Twenty of these a year go into the belt drives of a gantry, standing on the 4 mm floor of an aluminium channel that is 72 mm wide inside. Two M8 screws, 36 mm apart and 30 mm above the floor, run along the channel through the part. At one end of the channel they push the belt's idler forward to tension it; at the other they tie the channel to the frame. The belt loads the pair with up to 1.2 kN. The channel's floor has two 6.6 mm holes, also 36 mm apart, 30 mm from the plane in which the M8 screws bear.

An upright face for the long screws and a foot on the channel's floor make an angle, so I saw it from 50 x 50 x 6 mm steel angle, 60 mm long. That leaves 6 mm to each channel wall.

The upright leg is stressed most at its root: 1,200 N x 24 mm on a section of 60 x 6 mm gives 80 MPa, a third of what S235 yields at. Its two holes are 9 mm, plain, so one part serves both ends: tension screws get a nut on each side, and tie bolts pass straight through.

The foot has two M6 threads through its full 6 mm. The screws come up from below through the channel, so no nuts have to be held inside it. Zinc plating finishes it.

The part in CadQuery (millimetres):

```python
"""Channel cleat."""

import cadquery as cq

DRAW_PITCH = 36
DRAW_Z = 30
CLEAT_T = 6
CLEAT_SCREW = 30
THREAD = {4: (0.7, 4.5, 8, 7, 3, 7, 3.2), 5: (0.8, 5.5, 9.5, 8.5, 4, 8, 4.7), 6: (1, 6.6, 11, 10, 5, 10, 5.2),
          8: (1.25, 9, 14, 13, 6, 13, 6.8), 10: (1.5, 11, 18, 16, 8, 16, 8.4)}
CLEAR = {d: row[1] for d, row in THREAD.items()}


def pair(pitch, middle=0):
    return (middle - pitch / 2, middle + pitch / 2)


draw_holes = (
    cq.Workplane("XZ")
    .pushPoints([(x, DRAW_Z) for x in pair(DRAW_PITCH)])
    .circle(CLEAR[8] / 2)
    .extrude(CLEAT_T)
)
screw_holes = (
    cq.Workplane("XY")
    .pushPoints([(x, -CLEAT_SCREW) for x in pair(DRAW_PITCH)])
    .circle(6 / 2)
    .extrude(CLEAT_T)
)

result = (
    cq.Workplane("YZ")
    .polyline([(-50, 0), (0, 0), (0, 50), (-CLEAT_T, 50), (-CLEAT_T, CLEAT_T), (-50, CLEAT_T)])
    .close()
    .extrude(60 / 2, both=True)
    .cut(draw_holes)
    .cut(screw_holes)
)
```
